What this disc does: it carries a vacuum impeller on its shaft and drives the eight blades.

- Shaft seat 7.97 mm across. The disc is clamped between flat faces 24 mm across, and friction there drives it.
- Blades: 0.8 mm aluminium, each on an arc of radius 48 centred 30 mm from the shaft axis, reaching out to radius 60. Four lugs each, 6 mm long, centred at radii 27.7, 39.0, 49.4 and 57.2. The end lugs are riveted.
- 23,800 rpm with the inlet sealed, when the stage should give at least 12 kPa, half of the motor's 24; 0.2 Nm when running.
- The finished impeller may keep 0.15 g mm of unbalance, and this disc is where metal can be taken off.
- The housing's bore is 142.8 mm, and air must leave all round the rim.
- Damp air. 600,000 a year, two in each motor.

Diameter settles the suction. At 122 mm and 23,800 rpm the rim runs at 152 m/s, and 1.2 × 152² is 27.7 kPa; the stage has to turn 43% of that into pressure to give 12 kPa. About 10 mm stays free to the housing.

The disc is flat 5052 aluminium, pierced and blanked in a compound die. It carries the whole impeller from its centre, so it is 0.8 mm thick. As a plain disc it sees about 51 MPa at the bore, against a yield near 190.

The bore is reamed to 8 mm after blanking, because it centres the impeller: 0.03 mm of play on the seat is all that I allow. The 32 slots are 1 mm wide for 0.8 mm lugs. The rim is left plain, so that it can be nibbled between two blades to balance the riveted impeller.

CAD program (CadQuery, mm):

```python
"""Back disc."""

import cadquery as cq

IMPELLER_D = 122
BACK_T = 0.8
BLADES = 8
BLADE = (30, 48, -155, -82, 0.8, (0.1, 0.4, 0.68, 0.91))  # its centre's distance from the shaft, radius, first and last angle, sheet, places of the lugs
LUG_W = 6
LUG_PLAY = 0.2
BEARING_BORE = 8


def turn(angle):
    return cq.Location((0, 0, 0), (0, 0, 1), angle)


def lug_places(curve):
    """Where the lugs of all blades stand, each with x across its blade."""
    centre, r, first, last, _, lugs = curve
    return [
        turn(360 * k / BLADES) * cq.Location((centre, 0, 0)) * turn(first + f * (last - first)) * cq.Location((r, 0, 0))
        for k in range(BLADES)
        for f in lugs
    ]


bore = BEARING_BORE
d = IMPELLER_D
hole = bore
thick = BACK_T
curve = BLADE
*_, sheet, _ = curve
slot_w = sheet + LUG_PLAY

result = (
    cq.Workplane("XY")
    .circle(d / 2)
    .circle(hole / 2)
    .extrude(thick)
    .pushPoints(lug_places(curve))
    .slot2D(LUG_W + slot_w, slot_w, 90)
    .cutThruAll()
)
```
